Four posts hang a battery tray under a drone, at (±68, ±62) mm from its centre. From the underside of the body's plate, the tray's top is 129 mm down. Plate and tray are each 2 mm thick, and an M4 x 10 screw comes through each into the post. A cover with 7.6 mm holes must slide down the posts, and a clamp bored 7.3 mm grips one of them. The tray carries a 2.6 kg battery and, 36 mm below its top, a rope that may pull level with 240 N when it snags. That makes 480 posts a year.

The battery's weight is nothing to four posts; the snagged rope is what bends them. Each takes 60 N sideways. With plate and tray holding its ends square, the moment at each end is 60 x 129 / 2 = 3.9 N·m.

I turn the post from 7 mm 6061-T6 bar, the size that passes the cover's holes and suits the clamp. Where the M4 thread hollows it, the section modulus is 30 mm³, so the stress is 129 MPa, about half of yield. If the tray gave way and left the lower ends free to tilt, it would double and come close to yield, so the tray's screws have to be tight.

The threads are 10 mm deep, and the screws use 8 of them. The rest of the post stays solid, since boring it through would save little mass. Both ends are faced to 129 mm, because they set the tray level and take the end moment, and have 0.3 mm chamfers.

The part in CadQuery (millimetres):

```python
"""Carrier post."""

import cadquery as cq

POST_D = 7
POST_L = 129
POST_THREAD = 10


def pillar(d, length, thread, depth):
    """A round pillar, tapped at both ends; a short one is tapped through."""
    p = cq.Workplane("XY").circle(d / 2).extrude(length).edges("%CIRCLE").chamfer(0.3)
    core = thread - {3: 0.5, 4: 0.7}[thread]
    if length < 2 * depth + 8:
        return p.faces(">Z").workplane().hole(thread)
    for end in ("<Z", ">Z"):
        p = p.faces(end).workplane().hole(thread, depth)
        p = p.faces(end).workplane().hole(core, depth + 2.5)
    return p


def make_carrier_post():
    return pillar(POST_D, POST_L, 4, POST_THREAD)


result = make_carrier_post()
```
